At night the pilot reads the drone's heading from a lamp in the tip of each motor pod. This window covers it: six per aircraft, 1,800 a year.

It closes a notch in the pod's lower half. The notch is open at the pod's split line, 38 mm wide there and 11 mm deep, and its sides close in by 3°. The wall around it is 2 mm thick and curved to a 68 mm radius about the motor's axis, leaning 2.5°. The upper half closes the open side. The lamp's flat face, 30 × 11 mm, stands 59.5 mm from the motor's axis and reaches from 4.6 to 15.5 mm below the split line.

The window should lie flush outside. It meets hose water, pesticide, sun and knocks in the pickup, and must not be pushed out.

Knocks rule out brittle clear plastics, so it is polycarbonate, injection moulded. Plain polycarbonate yellows and turns brittle in the sun, so the grade must be UV-stabilised. Solvents in some pesticides craze it, so the pods must be rinsed after spraying and a crazed lens replaced.

The pane fills the notch with 0.1 mm of play at its edges, and its face follows the pod's 68 mm curve and lean, so it lies flush. Behind the wall a rim reaches 1.5 mm past the notch on both sides and along its closed edge. It stops the pane from coming out forwards. The lens is glued in, so a knock from outside pulls on the glue, and the rim, about 1.35 mm thick, gives that glue a face to hold.

The open side has no rim, so the lens drops in from the split and the pod's upper half traps it. The pane is 3.4 mm thick: the wall plus the rim. Its back is 64.6 mm from the motor's axis, 5 mm clear of the lamp at the middle and about 3 mm at the lamp's ends.

The notch ends 11 mm below the split, so with the lamp on the pod's floor the wall hides the lower 4.5 mm of the lamp's face, and more of it from below, where the pilot stands. The pod's designer is therefore asked for a pad under the lamp, 30 × 5 mm and 4.5 mm high, before the pods are built. It brings the whole face level with the notch, from 0.1 to 11 mm below the split, so the upper half still closes over the lamp and the lens stays as it is. From below, the notch's edge still hides a little: the face stands 8 mm behind the outside of the wall, so from 20° below level it loses up to 8 × tan 20° = 2.9 mm, and 8 mm of its height still show. Without the pad it would lose 7.4 mm.

The model, in CadQuery:

```python
"""Lens. Fills the notch in the pod's lower half; its rim lies behind the wall.

The z axis is the motor's; z = 0 is the split, and z runs down into the lower half.
"""

import math
import cadquery as cq

POD_WALL = 2
POD_DRAFT = 2.5
NOSE_R = 68
LENS_HALF, LENS_H, LENS_RIM, LENS_BACK = 19, 11, 2.5, 1.4


def tan(a):
    return math.tan(math.radians(a))


def turned(*points):
    """A solid of revolution about z through (diameter, z) points."""
    return (
        cq.Workplane("XZ")
        .polyline([(d / 2, z) for d, z in points])
        .close()
        .revolve(360, (0, 0, 0), (0, 1, 0))
    )


def cone(d, z0, z1, draft=POD_DRAFT):
    """A solid cone about z, d at z0 and widening by the draft toward z1."""
    return turned((0, z0), (d, z0), (d + 2 * abs(z1 - z0) * tan(draft), z1), (0, z1))


def lens_window(grow, x0=NOSE_R - 14):
    """The notch for the lens, along x."""
    w, h = LENS_HALF + grow, LENS_H + grow
    return (
        cq.Workplane("YZ", origin=(x0, 0, 0))
        .polyline([(-w, 0), (w, 0), (w - h * tan(3), h), (h * tan(3) - w, h)])
        .close()
        .extrude(40)
    )


def nose_cone(inset):
    return cone(2 * (NOSE_R - inset - 50 * tan(POD_DRAFT)), 50, -50)


result = (
    lens_window(-0.1)
    .intersect(nose_cone(0))
    .union(lens_window(LENS_RIM - 1).intersect(nose_cone(POD_WALL + 0.05)))
    .cut(nose_cone(POD_WALL + LENS_BACK))
)
```
